Above and below the door opening of an indoor control cabinet, a rail closes the front between two side posts whose edges stand 416 mm apart; 1,200 are needed a year. Measured from the opening's edge and the cabinet's front face, the flange of the roof (above) or the floor (below) lies behind the rail from 75 to 95 mm, a stiffener behind the lower one from 3 to 33 mm, and M4 threads are needed 51 mm from the edge and 170 mm to each side of the middle, for a sign above and a ventilation flap of about 1 kg below. The shut door's inner face lies 18.5 mm ahead of the front and carries a 10 mm foam strip along the 410 mm wide opening, which the frame must squeeze to 7 mm.

The two places ask for the same thing: lap, nuts and seal lie at equal distances from the opening's edge. One symmetrical part therefore serves as lintel and, turned over, as sill.

It is an angle of 1.5 mm DC01, laser cut with a single bend. The web is 95 mm high, so it covers the whole 20 mm flange of roof or floor for spot welding. At the opening the sheet turns forward into a lip that stands 11.5 mm proud. That leaves 18.5 - 11.5 = 7 mm for the foam, and the bend also stiffens the edge between the posts.

The rail is 416 mm long and butts against both posts. Its lip thus runs 3 mm past each side of the opening, and no gap is left in the sealing line at the corners. Two 5.4 mm holes take M4 clinch nuts. The rail is powder coated after welding, with the rest of the shell.

CAD program (build123d, mm):

```python
"""Frame rail. Lintel and sill. Origin: the middle of the opening's edge, on the body's front face."""

from build123d import *

WIDTH = 500
HEIGHT = 1000
SHEET = 1.5
BEND = 2 * SHEET  # outside radius
STILE = 45
OPENING_LOW, OPENING_HIGH, LIP = 195, 905, 11.5  # door opening and its sealing lip
OPENING_W = WIDTH - 2 * STILE
FRAME_RAIL_L, FRAME_RAIL_H = OPENING_W + 2 * BEND, HEIGHT - OPENING_HIGH
LEAF_X = 195
LEAF_SCREW_PITCH = 50
LEAF_SCREW_Z = 144
RAIL_NUT_X = LEAF_X - LEAF_SCREW_PITCH / 2
RAIL_NUT_EDGE = OPENING_LOW - LEAF_SCREW_Z
CLINCH = {4: (5.4, 7.9, 2), 5: (6.4, 8.7, 2), 6: (8.7, 11, 4)}  # shank, body, high


def grid(x, y, pitch_x, pitch_y, across=2, up=2):
    """The points of a hole pattern about (x, y)."""
    return [(x + (i - (across - 1) / 2) * pitch_x, y + (j - (up - 1) / 2) * pitch_y) for i in range(across) for j in range(up)]


def pair(x, y, pitch):
    return grid(x, y, pitch, 0, up=1)


def folded(points, t, grown=0):
    """The section of a sheet that lies to the left of a line and is bent at its corners; grown is added all round."""
    line = [Vector(p) for p in points]
    left = [Vector(0, 0, 1).cross(b - a).normalized() * t for a, b in zip(line, line[1:])]
    other = [p + n for p, n in zip(line, [left[0], *((a + b) / (1 + a.dot(b) / t ** 2) for a, b in zip(left, left[1:])), left[-1]])]
    with BuildSketch() as section:
        Polygon(*line, *other[::-1], align=None)
        for k in range(1, len(line) - 1):
            outside, inside = (line[k], other[k]) if left[k - 1].cross(left[k]).Z > 0 else (other[k], line[k])
            fillet(section.vertices().sort_by_distance(outside)[0], 2 * t)
            fillet(section.vertices().sort_by_distance(inside)[0], t)
        if grown:
            offset(amount=grown)
    return section.sketch


with BuildPart() as rail:
    extrude(Plane.YZ * folded([(0, FRAME_RAIL_H), (0, SHEET), (-LIP, SHEET)], SHEET), FRAME_RAIL_L / 2, both=True)
    with BuildSketch(Plane.XZ):  # clinch nuts
        with Locations(pair(0, RAIL_NUT_EDGE, 2 * RAIL_NUT_X)):
            Circle(CLINCH[4][0] / 2)
    extrude(amount=-SHEET, mode=Mode.SUBTRACT)

result = rail.part
```
